- Carries a forklift's sensor head, with a navigation lidar, high above the body, and hides the cables.
- Datum: top of the foot plate, at the column's rear face and middle.
- The head's floor lies at height 952; the head weighs about 13 kg. Its cable opening is 60 x 60, starting 12 forward of the rear face.
- The top cover's cut-out, 43 up, is 248 wide and reaches 127 forward.
- A flat plate, 3 thick, closes the front later.
- On the rear: a control console on four M6 points, 60 to either side, at heights 225 and 485, with a 60 mm cable way at 355. A signal lamp on two M4 points, 31 to either side, at 842, with a 16 mm cable way.
- A 100 N push at the top mustn't move the lidar by more than 0.1 mm through the column's own bending.
- 200 a year.

Stiffness with room for cables means a closed box. I fold the rear and both sides from one sheet of 3 mm DC01 and leave the front open. Nuts can then be pressed in from inside before the front plate is welded on.

At its foot the column is 244 mm wide, within the cut-out's 248, and 126 deep with its front plate. It tapers to 168 x 88 at the top, where bending is least. With a mean second moment of about 3.9 million mm4, 100 N at 952 mm bends it by 0.04 mm.

The rear holes take self-clinching nuts, because 3 mm is thin for an M6 thread. The two cable ways sit behind the console and the lamp, so no lead shows at the rear.

Both sides are plain, with no window or hole. Nothing on the truck needs an opening there, and the leads to the head would show through it.

The part in CadQuery (millimetres):

```python
"""Column. The rear face with both sides folded from it.

Drawn in the truck's coordinates: x forward, y to the left, z up from the floor. The brief's datum lies at (468, 0, 1227).
"""

import math
import cadquery as cq

BOTH = (1, -1)
CLINCH = {4: (5.4, 7.9, 2), 5: (6.4, 8.7, 2), 6: (8.7, 11, 4)}  # self-clinching nuts: shank, body and height
SHEET = 3
COLUMN_X, COLUMN_Z, COLUMN_HALF, COLUMN_DEPTH = 468, (1227, 2179), (122, 84), (126, 88)
SIGNAL_Z = 2069
CONSOLE_Z = 1582
BACK_SCREWS = [(s * 60, CONSOLE_Z + k * 130) for s in BOTH for k in BOTH]


def left_and_right(half):
    """An outline from its half."""
    return half + [(-y, z) for y, z in half[::-1]]


COLUMN_H = COLUMN_Z[1] - COLUMN_Z[0]
SIGNAL_SCREWS = [(s * 31, SIGNAL_Z) for s in BOTH]

low, high = (h - 2 * SHEET for h in COLUMN_HALF)
length, rake = math.hypot(COLUMN_H, low - high), 0.25
deep, shallow = (d - 3 * SHEET for d in COLUMN_DEPTH)
along = ((high - low) / length, COLUMN_H / length)
a = (low + along[0] * rake, COLUMN_Z[0] + along[1] * rake)
b = (high - along[0] * rake, COLUMN_Z[1] - along[1] * rake)

rear = (
    cq.Workplane("YZ", origin=(COLUMN_X, 0, 0))
    .polyline(left_and_right([(low - 6, COLUMN_Z[0]), a, b, (high - 6, COLUMN_Z[1])]))
    .close()
    .pushPoints(SIGNAL_SCREWS)
    .circle(CLINCH[4][0] / 2)
    .pushPoints(BACK_SCREWS)
    .circle(CLINCH[6][0] / 2)
    .pushPoints([(0, SIGNAL_Z)])
    .circle(16 / 2)
    .pushPoints([(0, CONSOLE_Z)])
    .circle(60 / 2)
    .extrude(SHEET)
)

# The left side: x up along the bend, y forward, normal outward
side = cq.Plane(
    origin=(COLUMN_X, a[0], a[1]),
    xDir=(0, along[0], along[1]),
    normal=(0, along[1], -along[0]),
)
edge = length - 2 * rake
hinge = 2 * SHEET  # the inner bend radius equals the sheet

bend = (
    cq.Workplane(side)
    .rect(edge, SHEET, centered=False)
    .revolve(90, (edge, hinge), (0, hinge))
)
leaf = (
    cq.Workplane(side)
    .workplane(offset=SHEET)
    .polyline([(0, hinge), (edge, hinge), (edge, hinge + shallow), (0, hinge + deep)])
    .close()
    .extrude(SHEET)
)
flange = bend.union(leaf)

result = rear.union(flange).union(flange.mirror("XZ"))
```
